In a drone's camera gimbal this part hangs from the yaw motor and carries the roll motor. Datum: where the yaw axis (z, up) and the roll axis (x, along the line of sight) cross.

- Yaw motor: 30 mm across, its turning face looks down at z = 65.
- Roll motor: 30 mm across, 16 mm long, its fixed face looks back at x = -50.
- Both faces have two M2.5 threads at y = ±10 and a 6 mm hollow shaft for leads.
- A fixed tab, 9 mm wide, hangs from z = 63 to 56, 23.5 to 26 mm ahead of the yaw axis. It must stop this part 155 degrees either way from looking forward.
- The roll yoke has two ears, 20 degrees wide, centred 60 degrees either side of the top, 14 to 20 mm from the roll axis, at x = -34 to -30. Roll must stop at 35 degrees.
- The camera head weighs about 0.1 kg; the motors give 0.08 N m at most.
- 150 a year.

Two motor faces at right angles, joined by a cranked web with a stop finger, would take several set-ups to mill. At 150 a year I sinter it in PA12, which needs no tool and is strong enough for a 0.1 kg head.

Each motor gets a 4 mm disc of its own diameter, with a 6 mm hole for the leads and two clearance holes. The web between them runs back and down behind the roll motor, well above the camera.

The web's width does a second job. It is 12 mm, and with the 9 mm tab at about 25 mm radius, half of both widths takes up 25 degrees. The web starts opposite the tab, so it stops after 155 degrees each way.

For roll, a finger 30 degrees wide lies along the top of the motor, 16 to 20 mm from its axis, and reaches to x = -30 between the ears. That leaves 60 - 10 - 15 = 35 degrees each way.

The model, in CadQuery:

```python
"""Yaw arm."""

import math

import cadquery as cq

CLEAR = {2.5: 2.9, 3: 3.4, 4: 4.5, 5: 5.5, 6: 6.6, 8: 8.2}


def grid(xs, ys):
    return [(x, y) for x in xs for y in ys]


def both(v):
    return (-v, v)


BAY_Z = (533, 664)
GIMBAL_Z = 402
MOUNT_H = 36
BUFFER_H = 10
FLANGE_T = 4
BASE_TOP = BAY_Z[0] - MOUNT_H - BUFFER_H - GIMBAL_Z
SERVO_D = 30
SERVO_L = 16
SERVO_WAY = 6
SERVO_SCREW = 10
ROLL_X = -34
YAW_ARM_W = 12
STOP_R = (16, 20)  # in roll and pitch a finger along the motor meets two ears on the next link
STOP_FINGER = 30
ROLL_FINGER = 90


def outline(points, radius):
    return cq.Sketch().polygon([*points, points[0]]).vertices().fillet(radius)


YAW_FACE = BASE_TOP - FLANGE_T - SERVO_L


def servo_holes(body, plane, depth):
    way = cq.Workplane(plane).circle(SERVO_WAY / 2).extrude(-depth)
    screws = (
        cq.Workplane(plane)
        .pushPoints(grid([0], both(SERVO_SCREW)))
        .circle(CLEAR[2.5] / 2)
        .extrude(-depth)
    )
    return body.cut(way).cut(screws)


def sector(workplane, middle, angle, inner=STOP_R[0]):
    """Section of a stop's finger or ear, on a plane across its motor."""

    def polar(radius, degrees):
        a = math.radians(degrees)
        return (radius * math.cos(a), radius * math.sin(a))

    start, end, outer = middle - angle / 2, middle + angle / 2, STOP_R[1]
    return (
        workplane.moveTo(*polar(inner, start))
        .lineTo(*polar(outer, start))
        .threePointArc(polar(outer, middle), polar(outer, end))
        .lineTo(*polar(inner, end))
        .threePointArc(polar(inner, middle), polar(inner, start))
        .close()
    )


r, back = SERVO_D / 2, ROLL_X - SERVO_L
top = YAW_FACE - FLANGE_T
yaw_plane = cq.Plane(origin=(0, 0, YAW_FACE), xDir=(1, 0, 0), normal=(0, 0, 1))
roll_plane = cq.Plane(origin=(back, 0, 0), xDir=(0, 0, -1), normal=(1, 0, 0))

side = [(-5, top + 1), (-24, top + 1), (back - 7, r + 11), (back - 7, 6), (back - 1, 6), (back - 1, r + 8), (-22, top - 6), (-5, top - 6)]
finger = sector(cq.Workplane("YZ", origin=(back - FLANGE_T, 0, 0)), ROLL_FINGER, STOP_FINGER)

arm = (
    cq.Workplane("XZ")
    .placeSketch(outline(side, 2))
    .extrude(YAW_ARM_W / 2, both=True)
    .union(cq.Workplane(yaw_plane).circle(r).extrude(-FLANGE_T))
    .union(cq.Workplane(roll_plane).circle(r).extrude(-FLANGE_T))
    .union(finger.extrude(SERVO_L + 2 * FLANGE_T))
)
for plane in (yaw_plane, roll_plane):
    arm = servo_holes(arm, plane, FLANGE_T)

result = arm
```
